We need a strain relief where a servo's lead leaves its housing, 100,000 a year. The lead is a flat ribbon of three wires, each 1.2 mm across, so 3.6 x 1.2 mm in all.

Take the lead's axis as datum. It passes through a notch 4.9 mm wide and 3.2 mm high, centred on that axis, in a wall 1.75 mm thick. The notch is open at the top until a flat metal edge, 0.9 mm thick and flush with the wall's outer face, closes it during assembly. Its lower corners have a radius of 1 mm; the upper ones, against the metal edge, are square. Inside the wall there is 3.5 mm of free length before the circuit board; outside, nothing limits you within 8 mm.

Users tug the lead by hand and bend it sharply at the exit. Dust must stay out, in air from 0 to 50 °C. The part is threaded on the lead before the lead is soldered to the board, and laid in the notch by hand.

Sealing, gripping and bending all ask for something soft, so this is a moulded thermoplastic elastomer.

The neck measures 5.2 x 3.5 mm, 0.3 mm more than the notch each way. Closing the housing squeezes it, which pinches the ribbon and seals the notch. The notch's two upper corners are square, and a corner radius of 1.2 mm on the neck would leave about 0.3 mm open across each before the squeeze, which can't be counted on to fill it. All four corners of the neck therefore have a radius of 0.4 mm, which covers the square corners and is squeezed by nearly 0.5 mm in the rounded ones, so that it keeps dust out whichever way up it is laid. The bore helps: at 3.4 x 1.0 mm it is 0.2 mm smaller than the lead.

A flange of 6.5 x 3.8 mm, 1.1 mm thick, sits behind the wall and takes an outward tug. Outside, a sleeve of 5.5 x 3.8 mm forms the opposite shoulder, so the wall sits in a groove 1.8 mm wide. The sleeve runs on for 5.7 mm, tapers slightly and is chamfered at its end, which spreads the bend in the wires.

The groove lies square to the parting, and a slide forms the bore. How hard a tug it holds must be tested.

The part in OpenSCAD (millimetres):

```openscad
// Grommet. The sleeve points along +x from the case's end face; the lead runs on the x axis.

$fn = 96;
eps = 0.01;

LOW_SEAM = 6;
TRAY_WALL = 1.75;
LEAD_Z = 4.4;
WIRE_D = 1.2;
LEAD_BORE = [3 * WIRE_D - 0.2, WIRE_D - 0.2];  // grips the ribbon
SLEEVE_W = 5.5;
SLEEVE_H = 3.8;
SLEEVE_L = 5.7;
NOTCH_W = 4.9;
NOTCH_H = 2 * (LOW_SEAM - LEAD_Z);
SQUEEZE = 0.3;  // the case pinches the grommet on the lead
FLANGE_T = 1.1;

DRAFT = 1;
// tip chamfer: across the end face, back along the drafted side
TIP_IN = 0.5;
TIP_BACK = 0.9;

SLEEVE_R = 1.5;
neck_l = TRAY_WALL + 0.05;

module rounded_rect(width, height, radius) {
    offset(r = radius)
        square([width - 2 * radius, height - 2 * radius], center = true);
}

// drafted sleeve with its chamfered tip
module sleeve() {
    tip_l = TIP_BACK * cos(DRAFT);
    shoulder = SLEEVE_L - tip_l;
    shoulder_r = SLEEVE_R - shoulder * tan(DRAFT);
    tip_r = shoulder_r - TIP_IN - TIP_BACK * sin(DRAFT);

    hull()
        for (x = [-1, 1], y = [-1, 1])
            translate([x * (SLEEVE_W / 2 - SLEEVE_R), y * (SLEEVE_H / 2 - SLEEVE_R), 0]) {
                cylinder(h = shoulder, r1 = SLEEVE_R, r2 = shoulder_r);
                translate([0, 0, shoulder])
                    cylinder(h = tip_l, r1 = shoulder_r, r2 = tip_r);
            }
}

// neck and inner flange
module neck() {
    translate([0, 0, -(neck_l + eps)])
        linear_extrude(height = neck_l + eps)
            rounded_rect(NOTCH_W + SQUEEZE, NOTCH_H + SQUEEZE, 0.4);  // covers the notch's square upper corners
}

module flange() {
    translate([0, 0, -neck_l - FLANGE_T])
        linear_extrude(height = FLANGE_T)
            rounded_rect(NOTCH_W + 1.6, NOTCH_H + 0.6, 1);
}

module bore() {
    linear_extrude(height = 2 * (SLEEVE_L + 1), center = true)
        hull()
            for (x = [-1, 1])
                translate([x * (LEAD_BORE[0] - LEAD_BORE[1]) / 2, 0])
                    circle(d = LEAD_BORE[1]);
}

// drawn upright, then laid along +x with its width on y
rotate([90, 0, 90])
    difference() {
        union() {
            sleeve();
            neck();
            flange();
        }
        bore();
    }
```
